Please design the dark window that closes the nose of a small camera aircraft in front of its laser range sensor. It is glued into a recess in the nose bezel, 41.9 x 12.2 mm with 1.7 mm corners and 1.2 mm deep, and should finish flush.

Measure from the middle of the recess. The sensor's large lens, 8.2 mm across, is at x -3.2, y 0.6. Its small eye, 2.8 mm across, is at x 5.2, y 1.2. The bezel has holes of 10.6 and 3.4 mm around them. The large lens reaches to 0.7 mm behind the bezel's face, so it stands inside the window's depth. Nothing may cover either beam.

The window carries no load, but it is the first thing a buyer looks at. We need 60,000 a year.

The beams must pass uncovered and the large lens stands within the window's thickness, so the window has two open holes instead of a clear pane. It is a flat plate of black polycarbonate, injection moulded in a polished mould, which gives the gloss without painting.

The plate is 41.8 x 12.1 x 1.2 mm with 1.65 mm corners. That leaves 0.05 mm all round in the recess and brings the face flush.

The small hole is 3.2 mm. The large one cannot simply follow the bezel's 10.6 mm hole, whose edge comes within 0.15 mm of the window's upper edge. I make it 9.5 mm and set its centre 0.45 mm below the lens's centre. This leaves a rim 1.15 mm wide above the hole, and the hole still clears the top of the 8.2 mm lens by 0.2 mm.

The part in CadQuery (millimetres):

```python
"""Nose window."""

import cadquery as cq

WINDOW_W, WINDOW_H, WINDOW_T = 41.8, 12.1, 1.2
EYES = [(-3.2, 0.6, 10.4), (5.2, 1.2, 3.2)]  # x, height over the middle, diameter

window = cq.Workplane("XY").rect(WINDOW_W, WINDOW_H).extrude(-WINDOW_T).edges("|Z").fillet(1.65)
for x, y, d in EYES:
    rim = max(0, y + d / 2 + 1.15 - WINDOW_H / 2)  # a wider rim over the large eye
    eye = cq.Workplane("XY").moveTo(x, y - rim / 2).circle((d - rim) / 2).extrude(-WINDOW_T)
    window = window.cut(eye)

result = window
```
